This is the output half of a sealed housing for a small camera drive, 50 m deep in fresh water (0.49 MPa). Measure from the output face inward.

It holds a shaft seal 8 x 14 x 4 mm at the face, two 688 bearings (8 x 16 x 5 mm) from 5 to 15 mm, and a potentiometer 23.9 mm across from 15 to 19.5 mm. The motor's plate, 37.94 mm across, lies from 28 to 32 mm. A 2 mm dowel, 16.4 mm off the axis, stops it turning.

The rear can is 46 mm in diameter and meets this part at 48 mm. Its spigot reaches in to 32 mm: a 39.5 mm collar for 7.5 mm, then 37.92 mm with a 2 mm O-ring. Three 4.1 mm dimples lie in the collar at 44 mm. Two M4 screws, 38 mm apart, hold the output face to a bracket, which stands 28 mm off it on two spacers. A belt 12.5 mm outside the face pulls with up to 84 N. Four a year.

The bearings, motor plate and can must share one axis, so the part is turned from aluminium with the bearing seat, plate seat and O-ring bore cut in one chucking. It is hard-anodised, with the fits masked.

The outside is 46 mm, flush with the can. The bearing seat is 15.99 mm for a press fit. Behind it the bore opens in steps: 24 mm for the potentiometer, 29 mm, then 38 mm for the plate. The plate rests on the ledge at 28 mm, and the can's spigot traps it. A blind hole in the ledge takes the dowel.

The mouth is relieved to 39.6 mm where three M4 set screws pass into the dimples. A taper behind it leads the O-ring into the 38 mm bore, so the ring is not yet squeezed when it passes the screw holes. The can is pushed in without twisting its wires.

Two blind M4 threads serve the bracket. The weak point is the 5 mm between bearing centres: the belt's 84 N, 20 mm beyond the front one, loads it with 84 × 25 / 5 = 420 N.

CAD program (build123d, mm):

```python
"""Drive nose. Holds potentiometer, two 688 bearings and the shaft seal. A dowel keys the motor plate, and the can shuts it in.
The output face is z = 94 and looks along +z; z = 0 is the back of the can. A depth from the output face is 94 - z."""

import math
from build123d import *

SPIGOT_SCREW = 4
SPIGOT_RELIEF = 0.8
SEAT_688 = 15.99
DRIVE_D = 46
DRIVE_JOINT = 46
DRIVE_L = 94
DRIVE_BORE = 38
DRIVE_SCREWS = 38
PLATE_PIN_R = 16.4
PLATE_PIN_ANGLE = 225
PLATE_Z = 62
DRIVE_BEARING_Z = (79, 84)
PITCH = {3: 0.5, 4: 0.7, 5: 0.8, 6: 1, 8: 1.25, 10: 1.5}
X, Y, Z = Vector(1, 0, 0), Vector(0, 1, 0), Vector(0, 0, 1)
SIDES = (-1, 1)


def sin(angle):
    return math.sin(math.radians(angle))


def cos(angle):
    return math.cos(math.radians(angle))


def outline(points):
    """A face through (x, y) or (x, y, corner); a positive corner is a radius, a negative one a chamfer."""
    ends = []
    for k, (x, y, *corner) in enumerate(points):
        here = Vector(x, y)
        back, on = ((Vector(*points[i % len(points)][:2]) - here).normalized() for i in (k - 1, k + 1))
        size, half = corner[0] if corner else 0, math.radians(back.get_angle(on)) / 2
        cut = size / math.tan(half) if size > 0 else -size
        crown = here + (back + on).normalized() * (size / math.sin(half) - size) if size > 0 else None
        ends.append((here + back * cut, crown, here + on * cut))
    edges = []
    for (start, crown, end), following in zip(ends, ends[1:] + ends[:1]):
        if (end - start).length > 1e-6:
            edges.append(Edge.make_three_point_arc(start, crown, end) if crown else Edge.make_line(start, end))
        if (following[0] - end).length > 1e-6:
            edges.append(Edge.make_line(end, following[0]))
    face = Face(Wire(edges))
    return face if face.normal_at().Z > 0 else -face


def section(points):
    """Half the section of a round piece, as (radius, z), ready to revolve about z."""
    return Plane.XZ * outline(points)


def plain_socket(z, way, bore):
    """The mouth that takes the can's spigot: the screw holes lie in a relief that the O-ring passes freely, and the lead-in is behind them."""
    relief = bore / 2 + SPIGOT_RELIEF
    return [(radius, z + way * depth, *corner) for radius, depth, *corner in ((relief, 0, -0.3), (relief, 8), (bore / 2, 10.2))]


class Tapped(BasePartObject):
    """A blind tapped hole along -z; the tap drill runs two pitches deeper."""

    def __init__(self, d, depth, mode=Mode.SUBTRACT):
        down = Plane((0, 0, 0), z_dir=-Z)
        hole = Solid.make_cylinder(d / 2, depth, down) + Solid.make_cylinder(round(d - PITCH[d], 1) / 2, depth + 2 * PITCH[d], down)
        super().__init__(part=hole, mode=mode)


class Bore(BasePartObject):
    """A round hole along -z that starts a little above its mouth."""

    def __init__(self, d, depth, above=1, mode=Mode.SUBTRACT):
        super().__init__(part=Solid.make_cylinder(d / 2, depth + above, Plane((0, 0, above), z_dir=-Z)), mode=mode)


def at(point, up=Z, along=None):
    """A place: the piece's origin at point, its z along up, its x along along."""
    up = Vector(up).normalized()
    along = along or (X if abs(up.X) < 0.9 else Y)
    return Plane(Vector(point), along - up * along.dot(up), up).location


def radial(r, z, angle=0):
    way = Vector(cos(angle), sin(angle), 0)
    return at(way * r + Z * z, way, Z)


CAN_SCREW_Z = DRIVE_JOINT + SPIGOT_SCREW
CAN_SCREW_ANGLES = (90, 210, 330)
PLATE_PIN_AT = (PLATE_PIN_R * cos(PLATE_PIN_ANGLE), PLATE_PIN_R * sin(PLATE_PIN_ANGLE))

first, last, ledge = DRIVE_BEARING_Z[0], DRIVE_BEARING_Z[1] + 5, PLATE_Z + 4
inside = [(DRIVE_BORE / 2, ledge), (14.5, ledge), (14.5, PLATE_Z + 11), (12, PLATE_Z + 11, -0.3), (12, first), (SEAT_688 / 2, first, -0.3), (SEAT_688 / 2, last), (6.5, last), (6.5, DRIVE_L - 4), (7, DRIVE_L - 4), (7, DRIVE_L, -0.3)]
with BuildPart() as part:
    revolve(section([(DRIVE_D / 2, DRIVE_L, -0.5), (DRIVE_D / 2, DRIVE_JOINT, -0.3), *plain_socket(DRIVE_JOINT, 1, DRIVE_BORE), *inside]), Axis.Z)
    with Locations(*[radial(DRIVE_D / 2, CAN_SCREW_Z, a) for a in CAN_SCREW_ANGLES]):
        Bore(4, 5)
    with Locations(*[(0, s * DRIVE_SCREWS / 2, DRIVE_L) for s in SIDES]):
        Tapped(4, 9.5)
    with Locations(at((*PLATE_PIN_AT, ledge), -Z)):
        Bore(2, 5.5, above=0)

result = part.part
```
